- Carries the electric pilot of an air valve: a lifted plunger lets supply air onto a 20 mm piston. 5,000 a year.
- z runs from the valve block's end face, on the piston's axis; y is up.
- Block: 26 × 44 mm, four M3 on 18 × 33 mm. Supply comes at y = 16. O-rings in the block seal round it and round the piston, whose 5 mm nose stops on the housing at z = 0.
- Plunger: 7.8 mm, resting at z = 10.5, lift 0.8 mm, 3 N spring. Its tube has a 14 × 1.5 mm flange over a 9.5 × 1.5 O-ring, held by a plate at z = 22 with four M2.5 screws on a 15 mm square.
- Override from above at z = 9.5: 8.5 mm head down to y = 14.5, 5.8 mm stem, 3.45 mm cam. A 1.5 mm pin along z, at x = 3.75, y = 18, retains it.
- Up to 10 bar.

Many small passages and seats meet here, so I mould it in glass-filled nylon and drill only the fine holes.

Supply air enters at y = 16 and runs along a cross passage at z = 2.6 to a nozzle on the axis. The passage is drilled from the top and shut by a bonded M2.5 grub screw. The nozzle ends in a 1.2 mm orifice with a crest only 1.6 mm across. At 10 bar the air lifts the plunger with 1 × π/4 × 1.6² = 2 N at most, so the 3 N spring keeps it shut.

Round the nozzle is a 10 mm chamber. A 1.5 mm hole in its floor leads to the piston, and lets the air back when the plunger drops.

The block side is cored to keep the walls even, leaving a rib on the axis for the piston's nose. Holes of 3.5 mm take brass inserts for the plate screws, which would soon strip threads in nylon. The override's stepped bore has a lead-in for its O-ring.

The model, in CadQuery:

```python
"""Pilot housing."""

import math
import cadquery as cq

THREADS = {"M2.5": (2.5, 0.45, 2.05)}  # major, pitch, tap drill
FACE_DEEP = 1.15
LEAD_IN = 0.9
BLOCK_W = 26
BLOCK_H = 44
PILOT_BORE = 20
PILOT_D = 1.5
PILOT_FEED = 16
PILOT_RETURN = -3.7
PILOT_RING_D = 24
PILOT_L, PILOT_END_W, PILOT_END_H, PILOT_SCREWS, M3_HOLE = 16.5, 24.5, 40, (18, 33), 3.4
COIL_W = 22
COIL_SEAT = 22
WALL = 2.5
CHAMBER_D = 10
CHAMBER_FLOOR = 6.5
NOZZLE_Z = 10.5
ORIFICE_D = 1.2
CREST_D = 1.6
PASSAGE_Z = 2.6
TUBE_FLANGE_D = 14
TUBE_FLANGE_T = 1.5
TUBE_RING_D = 12.5
PLATE_SCREWS = 15
INSERT_HOLE = (3.5, 7)
PIN_HOLE = 14.5
PASSAGE_TAP = (5.2, BLOCK_H / 2 + 0.5)
BUTTON_AT = 9.5
BUTTON_D = 8.5
BUTTON_SEAT = 14.5
BUTTON_STEM = 6
BUTTON_STEP = 9
BUTTON_PIN = (3.75, 18, 1.5)
CAM_BORE = 3.5


def slope(angle):
    return math.tan(math.radians(angle))


def spin(points):
    """Revolves a section of (radius, z) points about Z."""
    return cq.Workplane("XZ").polyline(points).close().revolve(360, (0, 0, 0), (0, 1, 0))


def lead_in(d, z):
    """Lets an O-ring into a bore."""
    return [(d / 2 + LEAD_IN * slope(30), z), (d / 2, z - LEAD_IN)]


def rounded(w, h, r):
    return cq.Sketch().rect(w, h).vertices().fillet(r).reset()


TUBE_SEAT = COIL_SEAT - TUBE_FLANGE_T
CHAMBER = [(TUBE_FLANGE_D / 2 + 0.15, COIL_SEAT), (TUBE_FLANGE_D / 2 + 0.1, TUBE_SEAT), (TUBE_RING_D / 2, TUBE_SEAT), (TUBE_RING_D / 2, TUBE_SEAT - FACE_DEEP),
           (CHAMBER_D / 2 + 0.15, TUBE_SEAT - FACE_DEEP), (CHAMBER_D / 2, CHAMBER_FLOOR)]
NOZZLE = [(2.1, CHAMBER_FLOOR), (1.6, NOZZLE_Z - 0.8), (CREST_D / 2, NOZZLE_Z), (ORIFICE_D / 2, NOZZLE_Z), (ORIFICE_D / 2 - 0.08, PASSAGE_Z)]
BUTTON = [(0, BLOCK_H / 2), (BUTTON_D / 2 + 0.1, BLOCK_H / 2), (BUTTON_D / 2 + 0.1, BUTTON_SEAT - 0.3),
          *lead_in(BUTTON_STEM, BUTTON_SEAT - 0.3), (BUTTON_STEM / 2, BUTTON_STEP - 0.3),
          (CAM_BORE / 2, BUTTON_STEP - 0.3), (CAM_BORE / 2, 4), (0, 4)]


def pilot_coring():
    """Keeps the walls even; the round part lies within the pilot ring and leads the air to the piston."""
    x, y = WALL + 1.8, PILOT_RING_D / 2 + 1.8
    low = (
        cq.Sketch()
        .circle(PILOT_BORE / 2)
        .push([(0, PILOT_BORE / 2)])
        .slot(PILOT_BORE, 2 * WALL + 0.4, angle=90, mode="s")
        .reset()
        .clean()
    )
    ring = (
        cq.Sketch()
        .circle(PILOT_BORE / 2 - 0.1)
        .circle(CHAMBER_D / 2 + WALL - 0.3, mode="s")
        .push([(0, PILOT_BORE / 2)])
        .rect(CHAMBER_D, PILOT_BORE, mode="s")
        .reset()
        .clean()
    )
    shallow, deep = CHAMBER_FLOOR - WALL, PILOT_L - WALL - 0.5
    return (
        cq.Workplane()
        .placeSketch(low)
        .extrude(shallow, taper=1)
        .union(cq.Workplane().pushPoints([(-x, y), (x, y)]).circle(1.5).extrude(shallow, taper=1))
        .union(cq.Workplane().placeSketch(ring).extrude(deep, taper=0.6))
        .union(
            cq.Workplane(origin=(0, -PILOT_SCREWS[1] / 2 + 1, 0))
            .placeSketch(rounded(PILOT_SCREWS[0] - 7.5, 4.5, 1))
            .extrude(deep, taper=0.6)
        )
        .union(
            cq.Workplane()
            .rarray(PILOT_SCREWS[0] - 0.6, PILOT_BORE + 2.6, 2, 2)
            .circle(1.6)
            .extrude(deep, taper=0.6)
        )
    )


housing = (
    cq.Workplane()
    .placeSketch(
        rounded(BLOCK_W, BLOCK_H, 1.5),
        rounded(PILOT_END_W, PILOT_END_H, 1.5).moved(cq.Location(cq.Vector(0, 0, PILOT_L))),
    )
    .loft()
)
housing = housing.union(
    cq.Workplane(origin=(0, 0, PILOT_L))
    .placeSketch(rounded(COIL_W + 0.2, COIL_W + 0.2, 2))
    .extrude(COIL_SEAT - PILOT_L, taper=1)
)
housing = housing.cut(pilot_coring())
housing = housing.cut(  # cored under the plate
    cq.Workplane(origin=(0, (TUBE_FLANGE_D + COIL_W) / 4, COIL_SEAT))
    .slot2D(PLATE_SCREWS / 2, 1.6)
    .extrude(-INSERT_HOLE[1], taper=0.6)
)
housing = housing.cut(spin([(0, COIL_SEAT), *CHAMBER, *NOZZLE, (0, PASSAGE_Z)]))
housing = housing.cut(
    cq.Workplane(origin=(0, PILOT_RETURN, CHAMBER_FLOOR)).circle(PILOT_D / 2).extrude(-WALL)
)
housing = housing.cut(
    cq.Workplane(origin=(0, PILOT_FEED, PASSAGE_Z)).circle(PILOT_D / 2).extrude(-PASSAGE_Z)
)
housing = housing.cut(
    cq.Workplane(origin=(0, 0, COIL_SEAT))
    .rarray(PLATE_SCREWS, PLATE_SCREWS, 2, 2)
    .circle(INSERT_HOLE[0] / 2)
    .extrude(-INSERT_HOLE[1])
)
screw_hole = cq.Solid.makeCone(M3_HOLE / 2 + 0.15, M3_HOLE / 2, PILOT_L)
housing = housing.cut(
    cq.Workplane().rarray(*PILOT_SCREWS, 2, 2).eachpoint(lambda loc: screw_hole.moved(loc))
)
housing = housing.cut(spin(BUTTON).rotate((0, 0, 0), (1, 0, 0), -90).translate((0, 0, BUTTON_AT)))

# supply air to the nozzle: cored, drilled out and shut by a bonded grub screw
major, _, tap_drill = THREADS["M2.5"]
for d, deep in zip((major, tap_drill), PASSAGE_TAP):
    housing = housing.cut(
        cq.Workplane("XZ", origin=(0, BLOCK_H / 2, PASSAGE_Z)).circle(d / 2).extrude(deep)
    )

housing = housing.cut(
    cq.Workplane(origin=(*BUTTON_PIN[:2], 0)).circle(BUTTON_PIN[2] / 2).extrude(PIN_HOLE)
)

result = housing
```
